Left and right walls of a drone's cargo box are the same part, 200 a year. The datum is the wall's centre, with z up and y along the box. The box is 274 mm high. Its roof and floor are pans with flanges 16 mm high that lie against the wall's inner face, with 3.2 mm rivets at z = ±127 and y = −130, 0 and 130. The front panel's inner face is at y = −149 and takes one rivet at z = 0, 10 mm in from the wall's outer face. A door closes at y = 149 and needs a face to rest on. The wall carries half of the box's 3 kg from floor to roof; in a hard landing that is about 620 N. People handle the box outdoors.

In a landing three rivets share 620 N at each edge, about 207 N apiece, so thin sheet is enough. I use 1 mm 5052-H32, cut on the laser and bent.

Two flanges of 16 mm turn inward at the front and rear. The front one takes the rivet to the front panel. The rear one has no hole: it is the face on which the door rests, and it keeps the open edge of the box straight.

Each flange is 238 mm long, which leaves 18 mm free at top and bottom. The pans' 16 mm flanges pass there with 2 mm to spare. The hole pattern is the same above and below the middle, so one part turned over serves both sides. The upper and lower edges stay open, and hands that reach in through the door pass the free edge of the rear flange. To protect them, all the wall's cut edges are broken by 0.25 mm on both faces before it is painted; the program leaves these breaks out, so the drawing must call for them.

The part in build123d (millimetres):

```python
"""Box side."""

from build123d import *

BOX_L = 300
BOX_H = 274
BOX_T = 1
BOX_FLANGE = 16
RIVET_HOLE = 3.3
RIVET_EDGE = 10
SIDE_RIVETS = (-130, 0, 130)


def flange(origin, outward, length, height, t):
    """A flange bent up from the edge of a sheet that lies on z = 0, with an inner radius of one thickness."""
    out = Vector(outward)
    with BuildPart() as part:
        with BuildSketch(Plane(origin, x_dir=out, z_dir=out.cross(Vector(0, 0, 1)))):
            with Locations((0, 2 * t)):
                Circle(2 * t)
                Circle(t, mode=Mode.SUBTRACT)
            Rectangle(2 * t, 2 * t, align=Align.MIN, mode=Mode.INTERSECT)
            with Locations((t, 2 * t)):
                Rectangle(t, height - 2 * t, align=Align.MIN)
        extrude(amount=length / 2, both=True)
    return part.part


PAN_Y = BOX_L / 2 - BOX_T
PAN_FLAT_Y = PAN_Y - 2 * BOX_T
SIDE_FLANGE_L = BOX_H - 2 * BOX_FLANGE - 4
RIVET_Z = BOX_H / 2 - RIVET_EDGE


def side_wall():
    """x runs upward and y along the box."""
    with BuildSketch() as sketch:
        Rectangle(BOX_H, 2 * PAN_FLAT_Y)
        with Locations(*[(x, y) for x in (-RIVET_Z, RIVET_Z) for y in SIDE_RIVETS]):
            Circle(RIVET_HOLE / 2, mode=Mode.SUBTRACT)
    return sketch.sketch


with BuildPart() as side:
    extrude(side_wall(), amount=BOX_T)
    for way in (-1, 1):
        add(flange((0, way * PAN_FLAT_Y, 0), (0, way, 0), SIDE_FLANGE_L, BOX_FLANGE, BOX_T))
    with Locations(Plane((0, -PAN_Y, RIVET_EDGE), z_dir=(0, -1, 0))):
        Hole(RIVET_HOLE / 2, 2 * BOX_T)

result = side.part
```
